A light foam airplane rests its tail on one wheel that doesn't steer. Design what carries the wheel.

Frame: x left, y aft, z up. The tail cone is solid foam behind y 154 and is glued from two halves that meet at x = 0. Your piece is laid in before they close; the left half can be recessed for it. The cone's underside is at about z -8 at y 162, and the fin's tab comes down to z 7 between y 162 and 178.

The wheel's middle is at x 0, y 188, z -21. It is 20.5 mm in diameter and 5.5 wide. Its hub has a 1.1 mm bore and runs from x 2.75 to -1.65. After 0.2 mm of play comes a press-on cap, 1.8 mm long. Design for 1 N upward if the tail lands first. It sits far behind the balance point, gets wet, and we need 100,000 a year.

The tail should stay light, so this is a single 0.9 mm stainless spring wire, bent from the coil.

Soft foam can't hold a straight pin against bending. The wire therefore enters at y 162, rises to z 0 and turns aft for 16 mm, under the fin's tab. That arm lies along the cone and resists the wheel's lever; glue and the closed seam keep it there. The anchor is flat and lies wholly in the left half, so only one mould needs the groove.

Below the cone the wire swings out to x 4.65, runs beside the tyre with about 1.4 mm of clearance, and turns in to form the axle. The axle ends at x -3.65, flush with the cap.

With 1 N at the wheel, 26 mm behind the entry, the stress is 32 x 26 / (π x 0.9³) = 360 MPa, modest for spring wire. The foam round the anchor is the weaker part. Bends have a 1.8 mm radius.

CAD program (FreeCAD, mm):

```python
"""Tail wheel wire."""

import math
import FreeCAD as App
import Part
from FreeCAD import Vector


WIRE = 0.9
WIRE_BEND = 1.8
TYRE_WIDE = 5.5
HUB_LONG = 4.4
RETAINER_LONG = 1.8
WHEEL_PLAY = 0.2
TAIL_AXLE = (0, 188, -21)
TAIL_LEG = [(WIRE / 2, y, z) for y, z in ((178, 0), (162, 0), (162, -10.5))]  # it lies wholly in the left shell; not steered
HUB_END = HUB_LONG - TYRE_WIDE / 2
AXLE_ROOT, AXLE_END = TYRE_WIDE / 2 + WIRE_BEND + 0.1, HUB_END + WHEEL_PLAY + RETAINER_LONG


def bent_wire(points, diameter, radius):
    """Round wire through corner points, each corner bent to the radius."""
    points, edges = [Vector(*p) for p in points], []
    here = points[0]
    for before, corner, after in zip(points, points[1:], points[2:]):
        come, go = (corner - before).normalize(), (after - corner).normalize()
        half = come.getAngle(go) / 2
        back = radius * math.tan(half)
        start, end = corner - come * back, corner + go * back
        middle = corner + (go - come).normalize() * (radius / math.cos(half) - radius)
        edges += [Part.LineSegment(here, start).toShape(), Part.Arc(start, middle, end).toShape()]
        here = end
    path = Part.Wire([*edges, Part.LineSegment(here, points[-1]).toShape()])
    profile = Part.Wire(Part.makeCircle(diameter / 2, points[0], points[1] - points[0]))
    return path.makePipeShell([profile], True, False)


def tail_wire_points():
    x, y, z = TAIL_AXLE
    return [*TAIL_LEG, (x + AXLE_ROOT, y - 13, z + 6), (x + AXLE_ROOT, y, z), (x - AXLE_END, y, z)]


result = bent_wire(tail_wire_points(), WIRE, WIRE_BEND)
Part.show(result)
```
